Design the lagging that fills the gap beside a robot's cold equipment box. The hull outside reaches 1000 °C for 30 minutes.

Coordinates are x forward from the wheelbase's middle, y from the middle plane and z from the ground. The gap runs from the box at y 282 to the frame tubes at y 332, and is filled two pieces deep on each side: four a robot, 160 a year. Floor lagging ends at z 236 and lid lagging starts at z 510. Rear lagging ends at x -622 and the nose lagging starts at x 635.

A round bearing housing, 76 mm across, reaches in from the hull to y 295 at x -525, z 392. It is fixed to the hull and shifts 3 to 4 mm forward and as much up as the hull heats. Between its end and the box a 75 mm coupling turns on the same axis, and its outer half shifts with the housing. No mechanical load.

Ceramic fibre stands 1000 °C and still insulates, so this is a ceramic-fibre felt board. Two deep in a 50 mm gap makes each 25 mm thick, and one blank serves both layers and both sides.

It is a plain rectangle of 1257 × 274 mm, in one length, so no joint runs through the lagging. It reaches right to the nose lagging and covers the ends of whatever lies across the box's front.

The single hole is 82 mm, 3 mm clear of the housing all round. That takes most of the housing's shift, and the soft felt gives for the rest. The turning coupling has 3.5 mm; in a fire it rubs up to 2 mm into the felt and wears itself room. A bigger hole would only let more heat through. A CNC knife cuts outline and hole in one go, with no tool to pay for. A laser would melt the fibre into glass, and not get cleanly through 25 mm.

CAD program (build123d, mm):

```python
"""Side insulation, drawn lying flat: x is the robot's x, y is its height z, and the thickness lies about z = 0."""

from build123d import *

HULL_REAR = -705
HULL_BOTTOM = 153
HULL_TOP = 555
HULL_T = 3
TUBE = 30
FRAME_REAR = HULL_REAR + HULL_T
FRAME_FLOOR = HULL_BOTTOM + HULL_T
JOINT_SET = 5
TOP_Z = HULL_TOP + JOINT_SET
SPROCKET_X = -525
SPROCKET_Z = 392
BOARD_T = 25
BOX_REAR = FRAME_REAR + TUBE + 2 * BOARD_T
BOX_FRONT = 585
BOX_BOTTOM, BOX_TOP = FRAME_FLOOR + TUBE + 2 * BOARD_T, TOP_Z - 2 * BOARD_T
LAGGING_X = (BOX_REAR, BOX_FRONT + 2 * BOARD_T)
HOUSING_D = 76


def outline(points, plane=Plane.XY):
    """A face through points (x, y) or (x, y, corner radius)."""
    flat = [p[:2] for p in points]
    if sum(a[0] * b[1] - b[0] * a[1] for a, b in zip(flat, flat[1:] + flat[:1])) < 0:
        flat.reverse()
    with BuildSketch() as sketch:
        Polygon(*flat, align=None)
        for x, y, radius in (p for p in points if len(p) > 2):
            fillet(sketch.vertices().sort_by_distance((x, y, 0))[0], radius)
    return plane * sketch.sketch


def box_outline(x0, x1, y0, y1, radius=0, plane=Plane.XY):
    return outline([(*p, radius) if radius else p for p in ((x0, y0), (x1, y0), (x1, y1), (x0, y1))], plane)


def circles(d, points, plane=Plane.XY):
    with BuildSketch() as sketch:
        with Locations(*points):
            Circle(d / 2)
    return plane * sketch.sketch


def cut(sketch, depth=None):
    """Takes the sketch out of the part being built: right through, or to a depth below its plane."""
    extrude(sketch, amount=-depth if depth else 2000, both=not depth, mode=Mode.SUBTRACT)


def drill(d, points, plane=Plane.XY, depth=None):
    cut(circles(d, points, plane), depth)


def fibre_board(x0, x1, y0, y1, holes=()):
    """A board about its middle plane, with holes (d, points)."""
    with BuildPart() as board:
        extrude(box_outline(x0, x1, y0, y1), amount=BOARD_T / 2, both=True)
        for d, points in holes:
            drill(d, points)
    return board.part


result = fibre_board(*LAGGING_X, BOX_BOTTOM, BOX_TOP, [(HOUSING_D + 6, [(SPROCKET_X, SPROCKET_Z)])])
```
